Under a quadcopter's power board hangs a vibration-isolated tray of about 60 g, and this piece holds the tray's four dampers. The datum is the centre of the board's underside. The 56 x 80 x 1.6 mm board has M3 holes at x ±22, y ±34, with standoffs above it that are tapped 4.5 mm deep. Its connectors hang up to 5.2 mm down and are plugged in from both long sides, and one, at x 8, from the short side at -y. The dampers are silicone balls, 10 mm across and 8 mm between seats, centred at x ±19.5, y ±41 and 19.9 mm down. Their axes lean 45°, rising outward from the centre, and this piece takes the upper ends. Each end needs a 5.5 mm hole in a 1.5 mm wall, and an 8 mm flange is pulled through it by a tail. Ten a year, for indoor flight with hard landings.

Four seats tilted two ways at once would need several set-ups to mill, and a mould can't pay at ten a year. Sintered PA12 forms them in one piece.

A 53 x 80 mm frame, 4 mm thick, lies 10.4 mm below the board, clear of the connectors. Only four 8.5 mm posts at the corners reach the board, so both long sides and the short one at -y stay open for plugs. An M3 x 16 screw runs up through each post and the board, and enters the standoff by 4 mm. Its head is sunk in the frame. A 34 x 60 mm window saves mass.

Each damper sits in a 12.5 mm knuckle, which a web joins to the frame. The 5.5 mm hole has a 0.4 mm lead-in for the flange. Behind it an 8.6 mm bore is open to the outside: the tail is pulled through there, the flange can be checked, and loose powder falls out.

CAD program (build123d, mm):

```python
"""Tray carrier. z = 0 is the ground; the datum, the centre of the board's underside, lies at z = 80.4."""

import math
from build123d import *

PRINT_CLEAR = 3.4  # an M3 screw through printed nylon
ARM_UNDER = 90
PLATE_T = 2
PLATE_UNDER = ARM_UNDER - PLATE_T
WINDOW_CORNER = 8
PCB_T = 1.6
BOARD_HOLES = (44, 68)
BOARD_DROP = 6
BOARD_UNDER = PLATE_UNDER - BOARD_DROP - PCB_T
CARRIER, CARRIER_T, CARRIER_UNDER, CARRIER_WINDOW, CARRIER_POST = (53, 80), 4, 66, (34, 60), 9
BALL_AT, BALL_TILT, BALL_D, BALL_L = (19.5, 41, 60.5), 45, 10, 8
BALL_NECK = 5.5
BALL_LIP = 1.5
CUP_D, CUP_H, CUP_WEB = 12.5, 4, 4
CUP_BACK, CUP_LEAD_IN = 8.6, 0.4
UP, DOWN = (Align.CENTER, Align.CENTER, Align.MIN), (Align.CENTER, Align.CENTER, Align.MAX)


def pair(x, y):
    return [(-x, y), (x, y)]


def four(x, y):
    return pair(x, -y) + pair(x, y)


BOARD_POSTS = four(BOARD_HOLES[0] / 2, BOARD_HOLES[1] / 2)
BALL_UPRIGHTS = [Pos(x, y, BALL_AT[2]) * Rot(0, 0, math.degrees(math.atan2(y, x))) for x, y in four(*BALL_AT[:2])]
BALL_LEAN = Rot(0, BALL_TILT, 0)
BALL_SEATS = [upright * BALL_LEAN for upright in BALL_UPRIGHTS]


def cup():
    """The knuckle that takes one end of a ball damper, in the damper's seat."""
    with BuildPart() as knuckle:
        with Locations((0, 0, BALL_L / 2)):
            Cylinder(CUP_D / 2, CUP_H, align=UP)
        fillet(knuckle.edges().sort_by(Axis.Z)[-1], 1)
    return knuckle.part


def cup_web():
    """What carries a knuckle with its full width into the carrier, in the damper's upright frame."""
    seat, under = BALL_L / 2 * math.sin(math.radians(BALL_TILT)), CARRIER_UNDER - BALL_AT[2]
    with BuildPart() as web:
        with Locations((seat, 0, under)):
            Cylinder(CUP_D / 2 - 0.5, under - seat, align=DOWN)
        split(bisect_by=Plane(BALL_LEAN).offset(BALL_L / 2 + BALL_LIP / 2))
        with BuildSketch(Plane.XY.offset(under)):
            SlotCenterPoint(((seat - CUP_WEB) / 2, 0), (seat, 0), CUP_D + 0.5)
        extrude(amount=CARRIER_T)
    return web.part


def cup_room():
    """The ball's room, the neck's hole with its lead-in, and the open bore behind, through which the tail is pulled and the flange is seen."""
    seat, neck, back, ball = BALL_L / 2, BALL_NECK / 2, CUP_BACK / 2, BALL_D / 2 + 0.5
    with BuildPart() as room:
        with BuildSketch(Plane.XZ):
            Polygon((0, -seat), (ball, -seat), (ball, seat), (neck + CUP_LEAD_IN, seat), (neck, seat + CUP_LEAD_IN), (neck, seat + BALL_LIP), (back, seat + BALL_LIP),
                    (back, seat + 2 * CUP_D), (0, seat + 2 * CUP_D), align=None)
        revolve(axis=Axis.Z)
    return room.part


knuckle, web, room = cup(), cup_web(), cup_room()
with BuildPart() as carrier:
    with BuildSketch(Plane.XY.offset(CARRIER_UNDER)):
        RectangleRounded(*CARRIER, CARRIER_POST / 2)
        RectangleRounded(*CARRIER_WINDOW, WINDOW_CORNER, mode=Mode.SUBTRACT)
    extrude(amount=CARRIER_T)
    with Locations(*BALL_UPRIGHTS):
        add(web)
    with Locations(*[(x, y, BOARD_UNDER) for x, y in BOARD_POSTS]):
        Cylinder(CARRIER_POST / 2 - 0.25, BOARD_UNDER - CARRIER_UNDER, align=DOWN)
    with Locations(*BALL_SEATS):
        add(knuckle)
        add(room, mode=Mode.SUBTRACT)
    with Locations(*[Pos(x, y, CARRIER_UNDER) * Rot(180, 0, 0) for x, y in BOARD_POSTS]):
        CounterBoreHole(PRINT_CLEAR / 2, 3.1, CARRIER_T)

result = carrier.part
```
